- Closes a wiper gearbox and holds its park switch and plug.
- Datum: wheel axis, z = 0 on the housing's rim. The rim's outline is a taut line round circles at (0, 0) of radius 30.5 and (41.5, -24.5), (41.5, 40), (6, 40) of radius 6.
- Foam seal on the rim: 2.5 mm, to be squeezed to 1.7.
- Five lugs, 6 mm wide, stand 3.15 mm out from the outline at (-30, 4), (-6, -30), (-6, 37), (47.5, -14) and (47.5, 30). Their undersides are at z = -7.8.
- The motor's neck rises to z = 0.7 outside the rim, x = 22 to 46, at the -y side.
- Three contact springs, 0.4 mm thick, at x = 11, 16, 21, with 1.8 mm holes at y = 24 and 32.
- Five 1.5 mm pins along y at x = 6 to 26, z = 4.7. The plug, 31 x 8.5 mm, has an off-centre groove and, on its +z side at x = 22, a latch that hooks in 4 mm behind the socket's mouth.
- An 8 mm breather disc.
- Splash, 80 C.
- 200,000 a year.

One moulding replaces a lid, a plug body and a switch base. PA6 with 30 percent glass stays stiff when hot and insulates the contacts.

Five clips, 13 mm wide and 1.4 thick, hang from the 2 mm deck. Each has a 7 mm window that catches a lug by about 0.65 mm, so no screws are needed. The deck stops 1.7 mm above the rim. A lip inside, 1.2 mm wide, centres the seal. Eight ribs and a raised hub on top stiffen the lid between its clips, and the skirt is cut away over the motor's neck.

Pegs of 1.6 mm on the underside pass through the springs' holes and are melted over. The pins press through a 4 mm bulkhead at the bottom of the plug's socket. An off-centre rib there stops a reversed plug at the mouth. A 2.5 mm hole lets the box breathe through the disc stuck inside.

The socket is formed by a slide along y; the rest is drafted to open up and down.

CAD program (CadQuery, mm):

```python
"""Gear cover. Here z = 0 lies 49.8 mm below the housing's rim."""

from math import acos, asin, atan2, cos, degrees, pi, radians, sin, tan
import cadquery as cq

DRAFT = 1.5
SNUG = 0.015
MODULE = 1
TEETH = 51
WORM_D = 10
HELIX = degrees(asin(MODULE / WORM_D))
LEAD = pi * MODULE / cos(radians(HELIX))
WHEEL_D = TEETH * LEAD / pi
WORM_X, WORM_Z = (WHEEL_D + WORM_D) / 2, 42
CUP_R = 30.5
CUP_WALL = 2.5
CUP = [(0, 0, CUP_R), (41.5, -24.5, 6), (41.5, 40, 6), (6, 40, 6)]
BACK_Y = CUP[2][1] + CUP[2][2]
CLIP_W = 13
CLIP_T = 1.4
CLIP_WINDOW = 7
CLIP_GAP = 2.5
CLIP_END_Z = 30
CLIPS = [
    cq.Location((0, 0, 0), (0, 0, 1), a) * cq.Location((CUP_R, y, 0))
    for a, y in ((172, 0), (258, 0), (134, -21))
] + [cq.Location((CUP[1][0] + CUP[1][2], y, 0)) for y in (-14, 30)]
LIP_W, LIP_H = 1.2, 2.2  # a lip inside the cover locates the gasket
DECK_Z = 51.5
COVER_WALL = 2
SKIRT_Z = 46.5
RING_Z = 58.5
HUB_Z = 61
HUB_D = 21
RIBS = 8
HOOD_X, HOOD_Y, HOOD_Z, BULKHEAD_Y, LATCH_X = (-1, 35), (33, 67), (47.5, 60.5), (43.5, 47.5), (20, 24)
VENT_AT = (37, 26)
VENT_D = 2.5
PIN_D = 1.5
PIN_PITCH = 5
PIN_Z = 54.5
PINS_X = [6 + k * PIN_PITCH for k in range(5)]  # high, ground, park output, park feed, low
TRACKS = PINS_X[1:4]
PLUG_KEY_X, PLUG_KEY_H = (12.7, 14.3), 2  # an off-centre rib stops a reversed plug at the mouth
PEG_HOLE, PEG_HEAD_D, PEG_HEAD_H = 1.8, 2.9, 0.55
FINGER_T = 0.4
FINGER_PEGS_Y = (24, 32)


def lean(height, angle=DRAFT):
    return abs(height) * tan(radians(angle))


def belt(circles, grow=0, z=0):
    """The taut line round circles (x, y, r), anticlockwise."""
    wheels = [(cq.Vector(x, y, z), r + grow) for x, y, r in circles]
    if len(wheels) == 1:
        return cq.Wire.makeCircle(wheels[0][1], wheels[0][0], cq.Vector(0, 0, 1))
    runs, edges = [], []
    for (a, ra), (b, rb) in zip(wheels, wheels[1:] + wheels[:1]):
        along = b - a
        angle = atan2(along.y, along.x) - acos((ra - rb) / along.Length)
        out = cq.Vector(cos(angle), sin(angle), 0)
        runs.append((a + out * ra, b + out * rb))
    for (p, q), (start, _) in zip(runs, runs[1:] + runs[:1]):
        edges += [cq.Edge.makeLine(p, q), cq.Edge.makeTangentArc(q, q - p, start)]
    return cq.Wire.assembleEdges(edges)


def corners(x0, x1, y0, y1, r):
    return [(x0 + r, y0 + r, r), (x1 - r, y0 + r, r), (x1 - r, y1 - r, r), (x0 + r, y1 - r, r)]


def drafted(circles, widest, *ends, angle=DRAFT, grow=0):
    """A body on that outline, which narrows by its draft from the level `widest` toward each end."""
    return cq.Solid.makeLoft(
        [belt(circles, grow - lean(z - widest, angle), z) for z in sorted((widest, *ends))], True
    )


def turned(*points):
    """A body revolved round Z from a profile of (radius, z)."""
    return cq.Workplane("XZ").polyline(points).close().revolve(360, (0, 0, 0), (0, 1, 0))


def peg(thickness):
    """Stands on z = 0, through a strip of that thickness. Drawn melted over: it fills the hole and has a head on the strip.
    For the springs it is moulded straight, 1.6 in diameter and 1.7 long."""
    r, head = PEG_HOLE / 2, PEG_HEAD_D / 2
    top = thickness + PEG_HEAD_H
    return turned((0, 0), (r, 0), (r, thickness), (head, thickness), (r, top), (0, top))


def clip_window():
    return drafted(
        corners(CLIP_GAP - 0.2, CLIP_GAP + 4, -CLIP_WINDOW / 2, CLIP_WINDOW / 2, 0.3),
        DECK_Z + 4, WORM_Z, angle=0.6, grow=0.1,
    )


def plug_room():
    """The socket of the five-way plug, with its key and the pins' holes."""
    mouth = cq.Location((0, HOOD_Y[1], 0), (1, 0, 0), -90)
    room = drafted(
        corners(HOOD_X[0] + 2.5, HOOD_X[1] - 2, -HOOD_Z[1] + 2, -HOOD_Z[0] - 2, 4),
        0, BULKHEAD_Y[1] - HOOD_Y[1], angle=0.6,
    )
    holes = (
        cq.Workplane("XY")
        .pushPoints([(x, -PIN_Z) for x in PINS_X])
        .circle((PIN_D - SNUG) / 2)
        .extrude(-(HOOD_Y[1] - BULKHEAD_Y[0] + 1))
    )
    key = drafted(
        corners(*PLUG_KEY_X, -HOOD_Z[0] - 2 - PLUG_KEY_H, -HOOD_Z[0], 0.4),
        BULKHEAD_Y[1] - HOOD_Y[1] - 1, 1, angle=0.6, grow=0.2,
    )
    return cq.Workplane(obj=room).cut(key).union(holes).val().moved(mouth)


def latch_window():
    return drafted(corners(*LATCH_X, HOOD_Y[1] - 7, HOOD_Y[1] - 4, 0.5), HOOD_Z[1], HOOD_Z[1] - 3)


top, w, hub, edge = DECK_Z + COVER_WALL, COVER_WALL, HUB_D / 2, CUP_R + 1.3

rib = turned((0, top), (edge, top), (edge, RING_Z - 3), (hub, HUB_Z - 0.3), (0, HUB_Z - 0.3)).intersect(
    drafted(corners(hub - 1.5, edge - 0.6, -1.1, 1.1, 0.3), top, HUB_Z, angle=1)
)

hood = (
    cq.Workplane("XY", origin=(HOOD_X[0] - 0.1, 0, DECK_Z - 9))
    .box(HOOD_X[1] - HOOD_X[0] + 1.1, 99, HOOD_Z[1] - DECK_Z + 9, centered=False)
    .faces("<X").edges(">Z").fillet(7)
    .intersect(drafted(corners(*HOOD_X, *HOOD_Y, 1.5), DECK_Z, HOOD_Z[1] + 1))
)

lip = cq.Workplane(obj=drafted(CUP, DECK_Z, DECK_Z - LIP_H, grow=-CUP_WALL - 0.3)).cut(
    drafted(CUP, DECK_Z - LIP_H, DECK_Z, grow=-CUP_WALL - 0.3 - LIP_W)
)

cover = (
    cq.Workplane(obj=drafted(CUP, DECK_Z, SKIRT_Z, top, grow=w + 0.3))
    .union(drafted(corners(*HOOD_X, BACK_Y + 1, HOOD_Y[1], 1.5), DECK_Z, HOOD_Z[0]))
    .union(hood)
    .cut(drafted(CUP, SKIRT_Z, DECK_Z, grow=0.1))
    .union(lip)
    .union(turned((edge - w, top), (edge, top), (edge - 0.2, RING_Z), (edge - w + 0.2, RING_Z)))
    .union(turned((0, top), (hub + 0.2, top), (hub, HUB_Z), (4.1, HUB_Z), (4, HUB_Z - 1), (0, HUB_Z - 1)))
)
for k in range(RIBS):
    cover = cover.union(rib.rotate((0, 0, 0), (0, 0, 1), k * 360 / RIBS))

cover = (
    cover.cut(drafted([(0, 0, hub - w + 0.2)], DECK_Z, HUB_Z - 2.7))
    .cut(drafted(
        corners(PINS_X[0] - 2.5, HOOD_X[1] - w, HOOD_Y[0] + w, BULKHEAD_Y[0], 1),
        DECK_Z - LIP_H, HOOD_Z[1] - 3,
    ))
    .cut(plug_room())
    .cut(latch_window())
    .cut(drafted([(*VENT_AT, VENT_D / 2)], top, DECK_Z))
    # clears the motor's neck
    .cut(drafted(corners(WORM_X - 9.5, WORM_X + 22, -CUP_R - 9, 6 - CUP_R, 1), SKIRT_Z - 1, DECK_Z))
)

notch = drafted(corners(-3, 6, -CLIP_W / 2 - 1.5, CLIP_W / 2 + 1.5, 1), SKIRT_Z - 1, DECK_Z)
root = drafted(corners(-1, CLIP_GAP - 0.1 + CLIP_T, -CLIP_W / 2, CLIP_W / 2, 0.5), DECK_Z, top)
leg = drafted(
    corners(CLIP_GAP - 0.1, CLIP_GAP - 0.1 + CLIP_T, -CLIP_W / 2, CLIP_W / 2, 0.4),
    DECK_Z, CLIP_END_Z, angle=0.55,
)
slot = drafted(corners(0, 9, -CLIP_WINDOW / 2, CLIP_WINDOW / 2, 0.5), CLIP_END_Z, WORM_Z - 5)
for clip in CLIPS:
    cover = (
        cover.cut(notch.moved(clip))
        .union(root.moved(clip))
        .union(leg.moved(clip))
        .cut(clip_window().moved(clip))
        .cut(slot.moved(clip))
    )

hanging_peg = peg(FINGER_T).rotate((0, 0, 0), (1, 0, 0), 180)
for x in TRACKS:
    for y in FINGER_PEGS_Y:
        cover = cover.union(hanging_peg.translate((x, y, DECK_Z)))

result = cover
```
